Compressed-air gear and live switchgear share one cabinet. I want a recess that keeps water and oil from the air side away from the electrics: 200 a year.

Datum: cabinet front y = 0, floor z = 0, centre x = 0.
- The recess opens through the left wall, inner face x = -169.5. Cabinet floor (top z = 197) and back (inner face y = 733.5) close two of its sides.
- Wiring needs everything right of x = -70. A service panel limits it to y above 470 and z below 450.
- Modules up to 82 mm deep, 2.8 kg in all, hang on M4 threads. Row at z = 385: y 532, 579, 621, 651, 689, threads 42 above and below (at 579 above only). Booster at y 639, z 266, threads ±42. Dump valve at y 500, z 290, threads ±32.
- Two 3 mm signal leads pass to the electrics near y 700, z 300.

Floor and back exist already, so three faces are left to make: a mounting panel, a front wall and a roof. One blank of 1.5 mm DC01 gives all three. The roof and the front wall are both bent up from the mounting panel, and only the short corner between them is welded shut. Screwed panels would need gaskets to keep drips out.

The panel's face is at x = -85, which leaves 84.5 mm of depth for modules of 82. The front wall stands at y = 474 and the roof's top at z = 444, both inside the service panel's limits.

At the bends the roof starts 3.5 mm behind the front wall's face, so the two bends don't collide at the corner. The front wall ends 3.5 mm under the roof's top there for the same reason. If both edges stayed back along the whole corner, the slot between them would be 2.8 mm wide: too wide to weld shut in 1.5 mm sheet, and open to the electrics until it is. So left of x = -87, clear of the bends, the roof comes forward to y = 475.7 and the front wall rises to z = 442.5. That leaves a seam of 0.2 mm, enough for the roof to pass the wall as it is bent, and narrow enough to weld. The weld also fills the small hole at the bends, about 3 mm across.

The 13 threads are pressed-in nuts, as the sheet is too thin to tap. They are set before the recess is welded in. The leads share one 16 mm hole with a grommet, the only opening to the electrics.

CAD program (FreeCAD, mm):

```python
"""Air niche."""

import math
import FreeCAD as App
import Part
from FreeCAD import Vector

DECK_Z = 195
SKIN = 2
CABINET_W = 342
CABINET_L = 735
SHEET = 1.5
HALF = CABINET_W / 2
NICHE_X = -85
NICHE_Y = 474
NICHE_Z = 444
AIR_WAY = (-150, 385)
RIGHT = Vector(1, 0, 0)


def plain(d, at, way, depth):
    return Part.makeCylinder(d / 2, depth + 2, at - way, way)


def folded(start, corner, end, t, r=None):
    """The section of a bent sheet: one face follows the points, the metal lies to their left, r is the inside radius."""
    r = r or t
    u = (start - corner).normalize()
    v = (end - corner).normalize()
    centre = corner + (u + v) * (r + t)
    middle = (u + v) * math.sqrt(0.5)
    outer = Part.Arc(centre - v * (r + t), centre - middle * (r + t), centre - u * (r + t))
    inner = Part.Arc(centre - u * r, centre - middle * r, centre - v * r)
    return Part.Face(Part.Wire([
        Part.LineSegment(start, centre - v * (r + t)).toShape(),
        outer.toShape(),
        Part.LineSegment(centre - u * (r + t), end).toShape(),
        Part.LineSegment(end, end + u * t).toShape(),
        Part.LineSegment(end + u * t, centre - u * r).toShape(),
        inner.toShape(),
        Part.LineSegment(centre - v * r, start + v * t).toShape(),
        Part.LineSegment(start + v * t, start).toShape(),
    ]))


CLINCH = {4: 5.4}


def clinch_hole(m, at, way, depth):
    return plain(CLINCH[m], at, way, depth)


AIR_ROW = AIR_WAY[1]
# size, at
AIR_UNITS = {
    "Air shut-off valve": ((44, 70, 60), (532, AIR_ROW)),
    "Air filter": ((50, 70, 70), (579, AIR_ROW)),
    "Air pressure switch": ((34, 70, 70), (621, AIR_ROW)),
    "Air check valve": ((26, 70, 60), (651, AIR_ROW)),
    "Air unit": ((50, 70, 82), (689, AIR_ROW)),
    "Air booster": ((60, 70, 60), (639, 266)),
    "Air dump valve": ((36, 50, 60), (500, 290)),
}


def air_holes(name):
    """The filter hangs by its upper ear, as its bowl covers the lower one."""
    (w, h, _), (y, z) = AIR_UNITS[name]
    sides = (1,) if name == "Air filter" else (-1, 1)
    return [Vector(NICHE_X, y, z + s * (h / 2 + 7)) for s in sides]


NICHE_NUTS = [clinch_hole(4, p, RIGHT, SHEET) for name in AIR_UNITS for p in air_holes(name)]
NICHE_WAY = plain(16, Vector(NICHE_X, 700, 300), RIGHT, SHEET)  # for the leads of valve and pressure switch

wall, back, low, rear, short = SHEET - HALF, NICHE_X + SHEET, DECK_Z + SKIN, CABINET_L - SHEET, 2 * SHEET + 0.5
flat, seam = back - short, 0.2  # left of flat both bends have ended; seam: the gap that is welded shut

front = folded(Vector(wall, NICHE_Y, low), Vector(back, NICHE_Y, low), Vector(back, rear, low), SHEET)
front = front.extrude(Vector(0, 0, NICHE_Z - short - low))
roof = folded(Vector(back, rear, low), Vector(back, rear, NICHE_Z), Vector(wall, rear, NICHE_Z), SHEET)
roof = roof.extrude(Vector(0, NICHE_Y + short - rear, 0))

# Clear of the bends, front wall and roof grow toward each other up to the seam
front_edge = Part.makeBox(flat - wall, SHEET, short - SHEET, Vector(wall, NICHE_Y, NICHE_Z - short))
roof_edge = Part.makeBox(flat - wall, short - SHEET - seam, SHEET, Vector(wall, NICHE_Y + SHEET + seam, NICHE_Z - SHEET))

niche = front.multiFuse([roof, front_edge, roof_edge]).removeSplitter()
niche = niche.cut(NICHE_NUTS + [NICHE_WAY])

result = niche
Part.show(result)
```
